The weigher on top of a packing machine sits in a closed housing, 320 mm wide and 480 mm deep, and this piece shuts its front and left side against dust and hands. In mm from the housing's front left lower corner, a floor of 317.6 × 477.6 × 3 lies inside the walls at the bottom, a second wall of 1.2 mm sheet closes the right side from y 1.2 on and the back from y 478.8 to 480, and a lid with a 15 mm rim, 323.6 × 483.6 inside, rests on top with its underside at z 273.8. The lid presses down with 170 N under a full hopper, a toggle latch on the left side at y 413, z 220 pulls it shut, the outside is wiped daily, and 500 housings are built a year.

Front and left side are one sheet with a single fold. Four separate walls would need four upright welds, while two folded pieces need two. A strip folded round all four sides would save one more, but it would close round the brake's tool.

I use 1.2 mm stainless steel 304, laser-cut, which stands daily wiping without paint. If the 320 mm front edge alone carried the lid, 170 N would give 170 / (320 × 1.2) = 0.44 N/mm², so the sheet only has to stay flat. The welded floor, the fold and the two upright welds see to that, while the lid's rim only stops the top edge from bowing out by more than 1.8 mm.

The front is 320 mm wide and covers the edge of the second wall. The side is 478.8 mm long and ends against that wall's back. The height of 273.8 mm brings the top edge right under the lid, whose rim clears the wall by 1.8 mm. There are no holes, as the latch is spot-welded on. After welding, the edges are broken and the faces polished.

The part in CadQuery (millimetres):

```python
"""Weigher front wall."""

import cadquery as cq

SHEET = 1.2
BOX_W, BOX_FRONT, BOX_BACK, BOX_Z, LID_Z = 320, 25, 505, 1325, 1600
BOX_D = BOX_BACK - BOX_FRONT


def weigher_walls():
    """An end and a side of the housing, about the housing's middle."""
    height = LID_Z - SHEET - BOX_Z
    x, y = -BOX_W / 2, -BOX_D / 2
    plan = [
        (x, BOX_D / 2 - SHEET),
        (x, y),
        (BOX_W / 2, y),
        (BOX_W / 2, y + SHEET),
        (x + SHEET, y + SHEET),
        (x + SHEET, BOX_D / 2 - SHEET),
    ]
    inner = cq.selectors.NearestToPointSelector((x + SHEET, y + SHEET, height / 2))
    outer = cq.selectors.NearestToPointSelector((x, y, height / 2))
    return (
        cq.Workplane("XY")
        .polyline(plan)
        .close()
        .extrude(height)
        .edges("|Z")
        .edges(inner)
        .fillet(SHEET)
        .edges("|Z")
        .edges(outer)
        .fillet(2 * SHEET)
    )


result = weigher_walls()
```
